This casing closes the rear of a fanless servo motor and sheds its heat. Distances run rearward from its joint with the frame; angles start at x, y is up.

- Frame: bore 122.5 mm, 5.1 deep; four M6, 135 circle, from 30°
- Winding's end, with its board and pins: 115.4 across, reaches into the casing to 8.6
- Brake: 104 across, from the front; back face 60, pilot 78; four M4, 95 circle, from 66°
- Bearing: 47 × 14, front face 65, clamped by a plate; three M4, 60 circle, from 90°; 340 N radial, 450 N axial
- Encoder carrier: pilot 67.8, seat 81.5; three M3, 60 circle, from 30°
- Encoder cover: bore 74, face 80; four M3 at (22.5, 41.5), repeated every 90°
- Connector box: flat at y = 64.7; M3 at 19.2 ± 13.5, x = ±13.5, and 51.5 ± 9, x = ±19. Below it power leads loop, clear of the brake; plugs pass down at 10.4 and 41.5
- Protective earth: ring terminal under an M4 screw from above, at 28, x = 2.5, on a bare face at y = 60, among the power leads
- IP67; inside a 130 mm square, except at the box
- 30,000 a year

Heat, many seats and 30,000 a year point to die-cast A380. The inside steps down from front to rear, so one core draws it. Spigot, brake seat and bearing seat all open to the front and can be turned in one chucking, which keeps the bearing in line with the frame.

The fins run along the axis, 2.6 mm thick at 6 mm pitch, and leave the die in the same direction. The wall under them is about 3 mm. Only the wells for the leads are drawn upward, by one slide. A floor at height 59.5 carries the power leads over the brake, with an opening for the plug.

The bearing rests on a rear shoulder, which takes the axial push. Its seat is 0.15 mm shallower than the ring, so the clamping plate really grips. O-ring grooves are turned in both spigots. The M6 screws pass through lugs 11 mm thick, and the cover's screws have four ears on the neck.

The model, in build123d:

```python
"""Rear housing."""

from functools import cache
from math import cos, radians, sin, tan
from build123d import *

DRAFT, CORE_DRAFT = 1.5, 3  # outside and deep cores; shallow cores
STOCK = 0.5  # left for machining
LEAD_IN, BLEND = 0.5, 0.8
DRILL_POINT = 140
PITCH = {3: 0.5, 4: 0.7, 6: 1}  # ISO 261 coarse threads
CLEARANCE = {3: 3.4, 4: 4.5, 6: 6.6}  # ISO 273 medium
MOUNT_ANGLE = 45
FRAME_AT, FRAME_L, FRAME_D = 18, 62, 128
FRAME_SEAT = 122.5
RIB_IN, RIB_OUT, RIB_TOP, RIB_FOOT, RIB_EDGE = 27.5, 39, 64.5, 48, 0.5
RIB_W, RIB_MID = RIB_OUT - RIB_IN, (RIB_IN + RIB_OUT) / 2
TIE_PCD = 135
TIE_ANGLE = 120
SPIGOT_D, SPIGOT_BORE, SPIGOT_L = FRAME_SEAT - 0.02, 117.5, 5  # H7/g6, which keeps the bearings in line
GLAND_W = 2
GLAND_DEPTH = 1.15
GLAND_LAND = 1.2
HOUSING_AT = FRAME_AT + FRAME_L
LUG_T, LUG_CORNER, LUG_PROUD, TIE_LUG_T, TIE_LUG_STEP, BRIDGE_T, BRIDGE_W, RELIEF_D = 5, 1.2, 0.4, 11, 0.2, 4, 50, 13
TRIM_W, TRIM_L, TRIM_H = 10, 2.5, 0.4  # pads on the band, between the lugs
BARREL_L, FIN_END, NECK_END, BAND_D = 37, 66, 80, 128.8
WAIST_D, NECK_D = 112.5, 88.5
FINS, FIN_PITCH, FIN_FIRST, FIN_T, FIN_D, FIN_DRAFT, FIN_CORNER = 11, 6, -25.5, 2.6, 125.6, 1, 1.5
EAR_IN, EAR_OUT, EAR_TOP, EAR_CORNER, EAR_SCREW = 14, 28, 47, 2, (22.5, 41.5)
PAD_W, PAD_END = 42, 78
PLINTH_W, PLINTH_TOP, PLINTH_DRAFT = 44.7, 64.7, 0.5
POWER_WELLS, BRAKE_WELLS = ((19.2, 20.4, 38), (19.2, 30, 20)), ((49.3, 24.6, 31), (51.5, 11.6, 38))  # middle, length and width
WELL_FLOOR, PLUG_WAY, SHELF = 59.5, (10.85, 13.3, 20), (19, 24, 54)  # a floor keeps the power leads off the brake; its opening; start, width and underside of the shelf that bears it
EAR_CORE, PAD_CORE, FIELD_CORE = (7, 45.6, 57.5), (7, 43, (65, 72, 79, 112)), (3.2, 9)  # width, reach and angles; a drill's lead
BARREL_DEPTH, WAIST_BORE, NECK_BORE, NECK_DEPTH, REAR_HUB_D = 33, 106.6, 77, 76.5, 56
BRAKE_SEAT, BRAKE_REGISTER, REGISTER_DEPTH = 60, 78, 3
BOSS_PCD, BOSS_D, RETAINER_ANGLE, CARRIER_ANGLE = 60, 8, 90, 30
EARTH_SCREW, EARTH_TOP, EARTH_BOSS_D = (28, 2.5), 60, 9  # in the power well: (z, x)
RIM_D, RIM_BORE, RIM_H, ENCODER_FACE, SHOULDER_D = 73.92, 68, 4.5, 81.5, 41
M3_THREAD = 6.2
TOWER_THREAD = 5.4
M4_THREAD = 9.2
FIELD_THREAD = 8.2
BOX_W = 48.5
BOX_END = 64.2
BOX_CORNER = 2
POWER_Z = 19.2
LID_Z = 51.5
LID_SCREWS = (38, 18)
POWER_SCREWS = 27
REAR_BEARING, REAR_BEARING_AT = (20, 47, 14), 145
RETAINER_D = 70
RETAINER_NIP = 0.15
BRAKE_D = 104
BRAKE_PCD = 95
FIELD_SCREW_ANGLE = 66
LOW = (Align.CENTER, Align.CENTER, Align.MIN)


def slope(angle):
    return tan(radians(angle))


def polar(r, angle):
    return r * cos(radians(angle)), r * sin(radians(angle))


def circle_of(pcd, count, angle=0):
    return [polar(pcd / 2, angle + k * 360 / count) for k in range(count)]


def pinwheel(x, y):
    return [(x, y), (-y, x), (-x, -y), (y, -x)]


def grid(dx, dy, x=0, y=0):
    return [(x + i * dx / 2, y + j * dy / 2) for i, j in ((-1, -1), (1, -1), (1, 1), (-1, 1))]


def level(height):
    """A horizontal plane over the axis; its x is the piece's z, its y the piece's x."""
    return Plane.ZX.offset(height)


def half_section(points):
    """A profile of (radius, z) points, to revolve; a third number rounds that corner."""
    with BuildSketch(Plane.XZ) as section:
        Polygon(*[p[:2] for p in points], align=None)
        for r, z, radius in (p for p in points if len(p) > 2):
            fillet(section.vertices().sort_by_distance((r, z, 0))[0], radius)
    return section.sketch


@cache
def drilled(d, depth):
    """A blind hole from z = 0 down, with the drill's point."""
    with BuildPart() as hole:
        revolve(half_section([(0, 1), (d / 2, 1), (d / 2, -depth), (0, -depth - d / 2 / slope(DRILL_POINT / 2))]), Axis.Z)
    return hole.part


def tap_drill(d, depth):
    """Diameter and full depth of the drill under a blind thread."""
    return d - PITCH[d], depth + 1.6 * PITCH[d]


@cache
def tapped(d, depth):
    """A blind thread from z = 0 down."""
    with BuildPart() as hole:
        add(drilled(*tap_drill(d, depth)))
        with Locations((0, 0, -depth)):
            Cylinder(d / 2, depth + 1, align=LOW)
    return hole.part


def spigot(d, root, length):
    """A turned spigot from its end to its shoulder; length is negative if it points forward."""
    way = 1 if length > 0 else -1
    return [(d / 2 - LEAD_IN, root + length), (d / 2, root + length - way * LEAD_IN), (d / 2, root)]


def gland(d, root, length):
    """The O-ring groove of that spigot."""
    near = root + GLAND_LAND if length > 0 else root - GLAND_LAND - GLAND_W
    return [(d / 2 + 1, near), (d / 2 - GLAND_DEPTH, near), (d / 2 - GLAND_DEPTH, near + GLAND_W), (d / 2 + 1, near + GLAND_W)]


TIES = circle_of(TIE_PCD, 4, TIE_ANGLE)
SWING = 86  # radius that clears every corner of the castings
REAR_SEAT = REAR_BEARING_AT - HOUSING_AT + RETAINER_NIP
REAR_SHOULDER = REAR_SEAT - RETAINER_NIP + REAR_BEARING[2]
REAR_SPIGOT = (SPIGOT_D, 0, -SPIGOT_L)
RIM = (RIM_D, NECK_END, RIM_H)
BRAKE_SEAT_BORE = [(BRAKE_D / 2 + 0.5, BRAKE_SEAT - 3), (BRAKE_D / 2 + 0.5, BRAKE_SEAT), (BRAKE_REGISTER / 2 + LEAD_IN, BRAKE_SEAT), (BRAKE_REGISTER / 2, BRAKE_SEAT + LEAD_IN), (BRAKE_REGISTER / 2, BRAKE_SEAT + REGISTER_DEPTH),
                   (RETAINER_D / 2 + 1, BRAKE_SEAT + REGISTER_DEPTH)]
REAR_BORE = [(RETAINER_D / 2 + 1, REAR_SEAT), (REAR_BEARING[1] / 2 + LEAD_IN, REAR_SEAT), (REAR_BEARING[1] / 2, REAR_SEAT + LEAD_IN), (REAR_BEARING[1] / 2, REAR_SHOULDER), (SHOULDER_D / 2, REAR_SHOULDER), (SHOULDER_D / 2, ENCODER_FACE)]
RIM_RECESS = [(RIM_BORE / 2 + LEAD_IN, NECK_END + RIM_H), (RIM_BORE / 2, NECK_END + RIM_H - LEAD_IN), (RIM_BORE / 2, ENCODER_FACE), (SHOULDER_D / 2 - 1, ENCODER_FACE)]
FIELD_SCREWS = circle_of(BRAKE_PCD, 4, FIELD_SCREW_ANGLE)
RETAINER_SCREWS = circle_of(BOSS_PCD, 3, RETAINER_ANGLE)
CARRIER_SCREWS = circle_of(BOSS_PCD, 3, CARRIER_ANGLE)
COVER_SCREWS = pinwheel(*EAR_SCREW)
TOWER_HOLES = grid(POWER_SCREWS, POWER_SCREWS, POWER_Z)  # on a level: (z, x)
BOX_HOLES = grid(LID_SCREWS[1], LID_SCREWS[0], LID_Z)


def ears(plane):
    """The four ears that carry the cover's screws."""
    with BuildSketch(plane) as outline:
        foot = RIM_BORE / 2 - 4
        with PolarLocations(0, 4), Locations(((EAR_IN + EAR_OUT) / 2, (EAR_TOP + foot) / 2)):
            RectangleRounded(EAR_OUT - EAR_IN, EAR_TOP - foot, EAR_CORNER)
    return outline.sketch


@cache
def housing_core():
    """The room for the brake and the rear bearing, drawn toward the front."""
    lean, mouth, seat, hub_face = slope(DRAFT), -SPIGOT_L - STOCK, BRAKE_SEAT - STOCK, REAR_SEAT - STOCK
    barrel, waist, neck, hub, bore = SPIGOT_BORE / 2, WAIST_BORE / 2, NECK_BORE / 2, REAR_HUB_D / 2, REAR_BEARING[1] / 2 - STOCK
    with BuildPart() as core:
        revolve(half_section([(0, mouth), (barrel, mouth), (barrel - (BARREL_DEPTH - mouth) * lean, BARREL_DEPTH, 1.5), (waist, BARREL_DEPTH, 1.5), (waist - (seat - BARREL_DEPTH) * lean, seat, 1), (neck, seat),
                              (neck - (NECK_DEPTH - seat) * lean, NECK_DEPTH, 1.5), (hub + (NECK_DEPTH - hub_face) * slope(CORE_DRAFT), NECK_DEPTH, 1.5), (hub, hub_face), (bore, hub_face),
                              (bore - REAR_BEARING[2] * lean, REAR_SHOULDER - STOCK, BLEND), (0, REAR_SHOULDER - STOCK)]), Axis.Z)
        with BuildSketch(Plane.XY.offset(seat)):
            for width, reach, angle in [(*EAR_CORE[:2], EAR_CORE[2] + 90 * k) for k in range(4)] + [(*PAD_CORE[:2], a) for a in PAD_CORE[2]]:
                with PolarLocations(reach - width * 0.7, 1, angle):
                    SlotOverall(1.4 * width, width)
        extrude(amount=NECK_DEPTH - 1.5 - seat, taper=DRAFT)
        with BuildSketch(Plane.XY.offset(seat)), Locations(*FIELD_SCREWS):
            Circle(FIELD_CORE[0] / 2)
        extrude(amount=FIELD_CORE[1], taper=DRAFT)
        with BuildSketch(Plane.XY.offset(hub_face)):
            with Locations(*RETAINER_SCREWS, *CARRIER_SCREWS):
                Circle(BOSS_D / 2)
        extrude(amount=NECK_END - hub_face, taper=-CORE_DRAFT, mode=Mode.SUBTRACT)
        with BuildSketch(Plane.XY.offset(SHELF[0])), Locations((0, SHELF[2])):
            Rectangle(SHELF[1], PLINTH_TOP - SHELF[2], align=(Align.CENTER, Align.MIN))
        extrude(amount=BARREL_L - SHELF[0], taper=-DRAFT, mode=Mode.SUBTRACT)
    return core.part


@cache
def plinth_cores():
    """The wells for the leads, under the connector box, drawn upward."""
    with BuildPart() as wells:
        for places, floor in ((POWER_WELLS, WELL_FLOOR), ([PLUG_WAY, *BRAKE_WELLS], NECK_D / 2)):
            with BuildSketch(level(PLINTH_TOP + STOCK)):
                for z, length, width in places:
                    with Locations((z, 0)):
                        RectangleRounded(length, width, BOX_CORNER)
            extrude(amount=floor - PLINTH_TOP - STOCK, taper=DRAFT)
        with BuildSketch(level(EARTH_TOP + STOCK)), Locations(EARTH_SCREW):
            Circle(EARTH_BOSS_D / 2)
        extrude(amount=WELL_FLOOR - EARTH_TOP - STOCK, taper=-CORE_DRAFT, mode=Mode.SUBTRACT)
    return wells.part


def housing_lug(x, length, step=0, edge=BLEND):
    """A block on the joint face that carries on a rib of the frame, with its rear edges rounded."""
    with BuildPart() as block:
        with BuildSketch(Plane.XY.offset(-STOCK)), Locations((x, (RIB_TOP + RIB_FOOT) / 2)):
            RectangleRounded(RIB_W + 2 * (LUG_PROUD - step), RIB_TOP - RIB_FOOT + 2 * (LUG_PROUD - step), LUG_CORNER)
        extrude(amount=length + STOCK, taper=DRAFT)
        fillet(block.edges().group_by(Axis.Z)[-1], edge)
    return block.part


@cache
def cast_rear_housing():
    parting, lean = -STOCK, slope(DRAFT)
    face, neck_face, collar, rim = Plane.XY.offset(parting), NECK_END + STOCK, SPIGOT_D / 2 + STOCK, RIM_D / 2 + STOCK
    fin_l, mouth, top = FIN_END - BARREL_L, parting - SPIGOT_L, NECK_END + RIM_H + STOCK
    with BuildPart() as fins:
        with BuildSketch(Plane.XY.offset(BARREL_L - 1)):
            for side in range(4):
                rows = [y for k in range(FINS) if (y := FIN_FIRST + k * FIN_PITCH) > BOX_W / 2 or side != 3]
                with Locations(Rot(0, 0, 90 * side)), Locations(*[(-FIN_D * 0.42, y) for y in rows]):
                    Rectangle(FIN_D * 0.2, FIN_T)
        extrude(amount=fin_l + 1, taper=FIN_DRAFT)
        revolve(half_section([(0, BARREL_L - 1), (WAIST_D / 2, BARREL_L - 1), (WAIST_D / 2 - fin_l * slope(FIN_DRAFT), FIN_END), (0, FIN_END)]), Axis.Z)
        fillet([e for e in fins.edges() if BARREL_L < (p := e @ 0.5).Z < FIN_END - 1 and Vector(p.X, p.Y).length < WAIST_D / 2 and abs(p.Y) > 0.01], BLEND)
        revolve(half_section([(0, BARREL_L - 1), (FIN_D / 2, BARREL_L - 1), (FIN_D / 2 - fin_l * slope(FIN_DRAFT), FIN_END, FIN_CORNER), (0, FIN_END)]), Axis.Z, mode=Mode.INTERSECT)
    with BuildPart() as plinth:
        narrow = PLINTH_W / 2 - BOX_END * slope(PLINTH_DRAFT)
        with BuildSketch(level(PLINTH_TOP + STOCK)):
            Polygon((parting, -PLINTH_W / 2), (BOX_END, -narrow), (BOX_END, narrow), (parting, PLINTH_W / 2), align=None)
        extrude(amount=NECK_D / 2 - PLINTH_TOP)
    with BuildPart() as casting:
        revolve(half_section([(0, mouth), (collar, mouth), (collar + SPIGOT_L * lean, parting, BLEND), (BAND_D / 2, parting), (BAND_D / 2 - BRIDGE_T * lean, BRIDGE_T),
                              (FRAME_D / 2 - BRIDGE_T * lean, BRIDGE_T), (FRAME_D / 2 - BARREL_L * lean, BARREL_L), (WAIST_D / 2 - 2, BARREL_L),
                              (WAIST_D / 2 - 2, FIN_END), (NECK_D / 2 + (NECK_END - FIN_END) * lean, FIN_END, BLEND), (NECK_D / 2, neck_face), (rim + RIM_H * lean, neck_face, BLEND), (rim, top), (0, top)]), Axis.Z)
        add([fins.part, plinth.part])
        for lug in (housing_lug(RIB_MID, LUG_T), housing_lug(-RIB_MID, LUG_T), housing_lug(-RIB_MID, TIE_LUG_T, TIE_LUG_STEP, RIB_EDGE)):
            with PolarLocations(0, 4):
                add(lug)
        with BuildSketch(face), PolarLocations(0, 4), Locations((0, (RIB_TOP + RIB_FOOT) / 2)):
            RectangleRounded(BRIDGE_W + 0.4, RIB_TOP - RIB_FOOT + 0.4, 1)
        extrude(amount=BRIDGE_T - parting, taper=DRAFT)
        with BuildSketch(face), PolarLocations(BAND_D / 2 + TRIM_H, 4, MOUNT_ANGLE):
            Rectangle(2, TRIM_W, align=(Align.MAX, Align.CENTER))
        extrude(amount=TRIM_L - parting, taper=DRAFT)
        with BuildSketch(Plane.XY.offset(TIE_LUG_T)), Locations(*TIES):
            Circle(RELIEF_D / 2)
        extrude(amount=BARREL_L - TIE_LUG_T, taper=-FIN_DRAFT, mode=Mode.SUBTRACT)
        with BuildSketch(Plane.XY.offset(TIE_LUG_T)), Locations(*TIES):
            Circle((CLEARANCE[6] - STOCK) / 2)
        extrude(amount=parting - TIE_LUG_T, taper=CORE_DRAFT, mode=Mode.SUBTRACT)
        extrude(ears(Plane.XY.offset(neck_face)), amount=FIN_END - 1 - neck_face, taper=-DRAFT)
        with BuildSketch(Plane.XY.offset(PAD_END)), Locations((0, EAR_TOP - 0.3)):
            RectangleRounded(PAD_W, PAD_W / 2, EAR_CORNER, align=(Align.CENTER, Align.MAX))
        extrude(amount=FIN_END - 1 - PAD_END, taper=-DRAFT)
        hole, recess, floor = SHOULDER_D / 2 - STOCK, RIM_BORE / 2 - STOCK, ENCODER_FACE + STOCK
        revolve(half_section([(0, REAR_SEAT), (hole - 1, REAR_SEAT), (hole, floor), (recess - 0.2, floor, BLEND), (recess, top), (0, top)]), Axis.Z, mode=Mode.SUBTRACT)
        add([housing_core(), plinth_cores()], mode=Mode.SUBTRACT)
    return casting.part


with BuildPart() as housing:
    add(cast_rear_housing())
    inside, end = SPIGOT_BORE / 2 - 1, NECK_END + RIM_H
    revolve(half_section([(inside, -SPIGOT_L), *spigot(*REAR_SPIGOT), (SWING, 0), (SWING, -SPIGOT_L - 1), (inside, -SPIGOT_L - 1)]), Axis.Z, mode=Mode.SUBTRACT)
    revolve(half_section([(0, BRAKE_SEAT_BORE[0][1]), *BRAKE_SEAT_BORE, *REAR_BORE, (0, ENCODER_FACE)]), Axis.Z, mode=Mode.SUBTRACT)
    revolve(half_section([(0, end + 1), (0, ENCODER_FACE), *RIM_RECESS[-2::-1], *spigot(*RIM), (SWING, NECK_END), (SWING, end + 1)]), Axis.Z, mode=Mode.SUBTRACT)
    for groove in (REAR_SPIGOT, RIM):
        revolve(half_section(gland(*groove)), Axis.Z, mode=Mode.SUBTRACT)
    with BuildSketch(level(PLINTH_TOP)):
        Rectangle(2 * FIN_END, BOX_W)
    extrude(amount=2 * STOCK, mode=Mode.SUBTRACT)
    for holes, depth in ((TOWER_HOLES, TOWER_THREAD), (BOX_HOLES, M3_THREAD)):
        with Locations(level(PLINTH_TOP)), Locations(*holes):
            add(tapped(3, depth), mode=Mode.SUBTRACT)
    with Locations(*TIES):
        Cylinder(CLEARANCE[6] / 2, TIE_LUG_T, align=LOW, mode=Mode.SUBTRACT)
    with Locations(level(EARTH_TOP)), Locations(EARTH_SCREW):
        Cylinder(EARTH_BOSS_D / 2 + STOCK, 2 * STOCK, align=LOW, mode=Mode.SUBTRACT)
        Hole(4 / 2, EARTH_TOP - SHELF[2] + 1)
    for z, holes, depth in ((BRAKE_SEAT, FIELD_SCREWS, FIELD_THREAD), (REAR_SEAT, RETAINER_SCREWS, M4_THREAD)):
        with Locations(*[Location((*p, z), (180, 0, 0)) for p in holes]):
            add(tapped(4, depth), mode=Mode.SUBTRACT)
    for z, holes in ((NECK_END, COVER_SCREWS), (ENCODER_FACE, CARRIER_SCREWS)):
        with Locations(*[(*p, z) for p in holes]):
            add(tapped(3, M3_THREAD + 0.5), mode=Mode.SUBTRACT)

result = housing.part
```
